Where the lead leaves a servo's case, something must hold it, so that a tug never reaches the solder joints, and keep dust out.

The lead is flat: three cores side by side, each 1.1 mm across. It arrives with a 7.9 mm wide plug on one end and is already soldered at the other, so nothing can be threaded over it.

The case wall is 1.0 mm thick. Its opening is 5 mm wide and 2.6 mm high, open at the bottom until a flat cover closes it. Inside, a circuit board lies 0.3 mm above the top of the opening. Outside, keep within 5 mm of the wall. The lead gets bent in all directions at the exit, between 0 and 50 °C. We build 30,000 servos a year, with one of these in each.

Since it can't be threaded on, the piece is slit along one side and slips over the lead edgewise. A flared mouth guides the lead into a way of 3.3 x 1.1 mm, its own size.

The closing case does the gripping. The piece is 3.1 mm high in a 2.6 mm opening, and the slit is 0.5 mm wide, so the cover squeezes the slit shut and presses the lead. That needs a soft material: TPE, injection moulded, with a blade in the mould for the way and slit.

A 1.2 mm groove takes the 1.0 mm wall. Flanges 6.6 mm wide and 1 mm thick on both sides keep the piece from being pulled out or pushed in. Centred in the opening, a flange of the full 3.1 mm would rise 0.25 mm above it, just under the board. But the cover lies under the inner flange too, and leaves 2.6 + 0.3 = 2.9 mm up to the board. At 3.1 mm the flange would be 0.2 mm too high, and press on the board. So the inner flange is 2.8 mm high, with 0.15 mm taken off its top and as much off its underside, and has 0.1 mm to spare; the rest keeps its height, for the grip. Outside, a tail 2.2 mm long tapers to 5 mm width, so the lead bends over soft material and not at the edge of the case.

The part in build123d (millimetres):

```python
"""Strain relief."""

from build123d import *

WALL = 1.0
EDGE = 0.1
CORE_D = 1.1
GAP_W, GAP_H = 5, 2.6  # notch for the strain relief
RELIEF_W, RELIEF_H, RELIEF_FLANGE, RELIEF_TAIL = 6.6, 3.1, 1.0, 2.2
INNER_FLANGE_H = 2.8  # cover and board leave it 2.9
RELIEF_SLIT = RELIEF_H - GAP_H  # it opens to take the lead edgewise; the case squeezes it shut, and so grips the lead
RELIEF_INNER, RELIEF_OUTER = WALL / 2 + 0.1 + RELIEF_FLANGE, WALL / 2 + 0.1 + RELIEF_FLANGE + RELIEF_TAIL


def lead_way():
    """The way for the flat lead, and the slit with a flared mouth through which it slips in from the side."""
    with BuildSketch() as way:
        SlotOverall(3 * CORE_D, CORE_D)
        Rectangle(RELIEF_W / 2, RELIEF_SLIT, align=(Align.MAX, Align.CENTER))
        Polygon((-GAP_W / 2, 0), (-RELIEF_W / 2, CORE_D / 2 + EDGE), (-RELIEF_W / 2, -CORE_D / 2 - EDGE), align=None)
    return way.sketch


groove, side, neck = WALL / 2 + 0.1, RELIEF_W / 2, GAP_W / 2
half = [(-RELIEF_INNER, side), (-groove, side), (-groove, neck), (groove, neck), (groove, side), (RELIEF_INNER, side), (RELIEF_OUTER, neck)]
with BuildPart() as relief:
    with BuildSketch():
        Polygon(*[(x, -y) for x, y in half], *reversed(half), align=None)
    extrude(amount=RELIEF_H / 2, both=True)
    # the inner flange is lower, top and bottom, to clear the board
    with Locations((-groove, 0, -RELIEF_H / 2), (-groove, 0, RELIEF_H / 2)):
        Box(2 * RELIEF_FLANGE, 2 * RELIEF_W, RELIEF_H - INNER_FLANGE_H, align=(Align.MAX, Align.CENTER, Align.CENTER), mode=Mode.SUBTRACT)
    extrude(Plane.YZ * lead_way(), RELIEF_OUTER, both=True, mode=Mode.SUBTRACT)

result = relief.part
```
